Each end of our busbar fitting needs a solid anchor in the shallow tray on its top and on its underside. That makes 2,400 a year, all alike.

The tray is 118 mm wide between its lips and 22 deep. Datum: the housing's end face, on the centre line, at the tray's floor. A joint cover lies across the lips and on your part. Its two M6 screws come in from outside, 97 apart and 16 behind the end, and need 9 mm of thread. On the same axes the floor has two 6.6 holes, through which M6 bolts reach 11.8 into the part. In some trays one or two rivet heads, 7.9 wide and 1.5 high, also stand on the floor under the part, 30 off the centre line and 23 or 25 behind the end.

Two end plates bear against the front, which must be flat and square. Their M6 screws sit 15 each side of the centre, 11 above the floor, and reach 10.3 in. A knock on a plate pulls a screw with about 550 N. The part also carries earth current from housing to plates.

Four threads in two directions and 2,400 pieces a year make this a die casting, in A380. It fills the tray's depth at 22 mm, is 114 wide to drop between the lips, and 32 long.

Solid metal would be slow to cast and porous. So the block is a frame with 2.4 mm walls and a 3 mm web at mid-height, where the die parts. Above and below the web it is the same, with 1.5° of draft outside and 3° in the pockets, and it fits either way up. The rivet heads on the floor stand clear inside the pockets.

Two 12 mm bosses, 97 apart, are tapped M6 right through. The floor bolts use 11.8 of the 22 mm. That leaves 10.2 for the joint cover's screws, or 9.8 of thread below the countersink. Two 11 mm ribs along the web, 30 apart, take the end plates' screws in 14 mm of thread. The front is cast 0.7 mm proud and milled off, which makes it flat and square.

The part in CadQuery (millimetres):

```python
"""End block. The front, x = 0, is faced square for the end plates; bosses and ribs are tapped M6.
z = 0 is at mid-height, 11 above the tray's floor."""

import math

import cadquery as cq

LIP_OUT = 22
BLOCK_W, BLOCK_L, BLOCK_H = 114, 32, LIP_OUT
BLOCK_WALL, BLOCK_R = 2.4, 1.5
BLOCK_WEB = 3
BLOCK_DRAFT, POCKET_DRAFT, POCKET_R = 1.5, 3, 0.8
BOSS_D, BOSS_PITCH = 12, 97
RIB_D, RIB_PITCH = 11, 30
RIB_THREAD = 14
BLOCK_STOCK = 0.7  # cast on the front and faced off
M6 = 6
M6_CORE = 5
M6_SINK = 6.8


def block_casting():
    """Alike above and below its middle web, where the die parts."""
    half, depth = BLOCK_H / 2, (BLOCK_H - BLOCK_WEB) / 2
    outline = cq.Sketch().rect(BLOCK_L + BLOCK_STOCK, BLOCK_W).vertices().fillet(BLOCK_R)
    body = (
        cq.Workplane("XY", origin=((BLOCK_STOCK - BLOCK_L) / 2, 0, 0))
        .placeSketch(outline)
        .extrude(half, taper=BLOCK_DRAFT)
    )

    # the pocket is drawn BLOCK_R small, then offset to round its corners
    x = BLOCK_L / 2 - BLOCK_WALL - BLOCK_R
    y = BLOCK_W / 2 - BLOCK_WALL - BLOCK_R
    boss_r = BOSS_D / 2 + BLOCK_R
    boss_x = math.sqrt(boss_r**2 - (y - BOSS_PITCH / 2) ** 2)
    boss_y = BOSS_PITCH / 2 - boss_r
    pocket = (
        cq.Workplane(cq.Plane((-BLOCK_L / 2, 0, half), (1, 0, 0), (0, 0, -1)))
        .moveTo(-x, -y)
        .lineTo(-boss_x, -y)
        .threePointArc((0, -boss_y), (boss_x, -y))
        .lineTo(x, -y)
        .lineTo(x, y)
        .lineTo(boss_x, y)
        .threePointArc((0, boss_y), (-boss_x, y))
        .lineTo(-x, y)
        .close()
        .offset2D(BLOCK_R)
        .extrude(depth, taper=POCKET_DRAFT)
    )
    body = body.cut(pocket)

    # each rib runs into the web with a fillet of BLOCK_R on both sides
    web = BLOCK_WEB / 2
    rise = web + BLOCK_R
    foot = math.sqrt((RIB_D / 2 + BLOCK_R) ** 2 - rise**2)
    t = RIB_D / (RIB_D + 2 * BLOCK_R)
    ribs = cq.Workplane("YZ").moveTo(-RIB_PITCH, 0).lineTo(-RIB_PITCH, web)
    for c in (-RIB_PITCH / 2, RIB_PITCH / 2):
        ribs = (
            ribs.lineTo(c - foot, web)
            .tangentArcPoint((c - t * foot, t * rise), relative=False)
            .tangentArcPoint((c + t * foot, t * rise), relative=False)
            .tangentArcPoint((c + foot, web), relative=False)
        )
    ribs = ribs.lineTo(RIB_PITCH, web).lineTo(RIB_PITCH, 0).close().extrude(BLOCK_WALL / 2 - BLOCK_L)
    body = body.union(ribs)

    # round the foot of the pocket's walls, but not the long edges of the ribs
    inside = cq.selectors.BoxSelector(
        (-BLOCK_L, -BLOCK_W / 2, BLOCK_WEB / 4), (0, BLOCK_W / 2, half - 1), boundingbox=True
    )
    body = (
        body.edges(inside)
        .filter(lambda e: abs(e.Center().y) > RIB_PITCH or e.BoundingBox().xlen < BLOCK_L / 2)
        .fillet(POCKET_R)
    )
    return body.mirror("XY", union=True)


front = cq.Workplane("YZ").rect(2 * BLOCK_W, 2 * BLOCK_H).extrude(2 * BLOCK_STOCK)
part = block_casting().cut(front)

bosses = [(0, -BOSS_PITCH / 2), (0, BOSS_PITCH / 2)]
for s in (1, -1):
    face = cq.Plane((-BLOCK_L / 2, 0, s * BLOCK_H / 2), (1, 0, 0), (0, 0, s))
    part = part.copyWorkplane(cq.Workplane(face)).pushPoints(bosses).cskHole(M6, M6_SINK, 90)

rib_holes = [(-RIB_PITCH / 2, 0), (RIB_PITCH / 2, 0)]
part = (
    part.copyWorkplane(cq.Workplane("YZ"))
    .pushPoints(rib_holes)
    .cskHole(M6, M6_SINK, 90, depth=RIB_THREAD)
)
back = cq.Plane((-BLOCK_L, 0, 0), (0, 1, 0), (-1, 0, 0))
part = part.copyWorkplane(cq.Workplane(back)).pushPoints(rib_holes).cskHole(M6_CORE, M6_SINK, 90)

result = part
```
